In a laboratory chiller's air-cooled condenser, this part passes 2,400 W from copper tubes to an estimated 0.25 m³/s of air at 30 °C, with the refrigerant condensing near 48 °C. The tubes run crosswise between two end plates 270.2 mm apart, in 20 passes of 9.53 mm diameter that are pushed in loose and then expanded to 9.8 mm; measured from the coil's front plane and the deck below, ten lie 13 mm back at heights from 21.5 to 291.5 mm, and ten lie 39 mm back at heights from 36.5 to 306.5 mm, 30 mm apart in each row. A roof 315.5 mm above the deck and a fan baffle 103 mm behind the front plane limit the room, and 2,000 condensers are built each year.

Air takes up heat poorly, so the pack has to offer it a large surface. It has 135 aluminium fins of 52 x 300 mm, 0.15 mm thick. Less the tube holes, both faces give 135 x 2 x 0.0141 m² = 3.8 m². At an assumed 45 W/m²K the tubes then run 2,400 / (3.8 x 45) = 14 K above the air. The air warms by about 8 K and so averages 34 °C, which puts the tubes at 48 °C. The refrigerant has to be hotter still: inside, the 20 passes offer it only 0.14 m², and at an assumed 2,400 W/m²K it condenses 2,400 / (0.14 x 2,400) = 7 K above them, near 55 °C. As drawn, the pack thus misses 48 °C by 7 K. Before it is made it needs a third row of ten tubes, in fins 78 mm deep: with the same air the two steps shrink to 9 K and 5 K, which brings condensing back to 48 °C, and 25 mm stay free before the fan baffle.

The fins are stamped on a fin press from 3003-H14 strip; 2,000 packs, each with the 135 that fit, take 270,000 of them a year. Every hole has a drawn collar that touches the next fin, so the collars set the 2 mm pitch without spacers, and air has 1.85 mm between fins. The press draws collars on every fin, the last one too, so 136 fins would stack to 272 mm, 1.8 mm more than the end plates leave. Each pack is therefore laced with 135, which stack to 270 mm and cost less than 1% of the surface.

A tube expanded to 9.8 mm would only just fill a collar of 9.8 mm, with no pressure to carry the heat across. The collars are therefore stamped to 9.7 mm. A 9.53 mm tube still slides through them all with 0.17 mm to spare, and once expanded it stretches each collar by 0.1 mm and presses on its whole length.

The model, in build123d:

```python
"""Fin pack. x runs forward from its back, with the coil's front plane at x = 52; y runs up from 14 above the deck; z runs along the tubes."""

from math import cos, radians
from build123d import *

FIN_T = 0.15
FIN_PITCH = 2
FIN_COUNT = 135  # all with collars, which set the pitch and the pack's length
TUBE_PITCH = 30
PASSES = 10
ROW_PITCH = TUBE_PITCH * cos(radians(30))
FIN_X, FIN_W, FIN_H = FIN_COUNT * FIN_PITCH / 2, 2 * ROW_PITCH, PASSES * TUBE_PITCH
FIN_HOLES = [(ROW_PITCH * (0.5 + i % 2), FIN_H - TUBE_PITCH * (0.25 + i / 2)) for i in range(2 * PASSES)]
COLLAR_D = 9.7  # as stamped; the tubes are expanded to 9.8
CUT = Mode.SUBTRACT

with BuildPart() as pack:
    with Locations([(0, 0, i * FIN_PITCH) for i in range(FIN_COUNT)]):
        Box(FIN_W, FIN_H, FIN_T, align=Align.MIN)
    with Locations([(x, y, FIN_X) for x, y in FIN_HOLES]):
        Cylinder(COLLAR_D / 2 + FIN_T, 2 * FIN_X)
        Cylinder(COLLAR_D / 2, 2 * FIN_X, mode=CUT)

result = pack.part
```
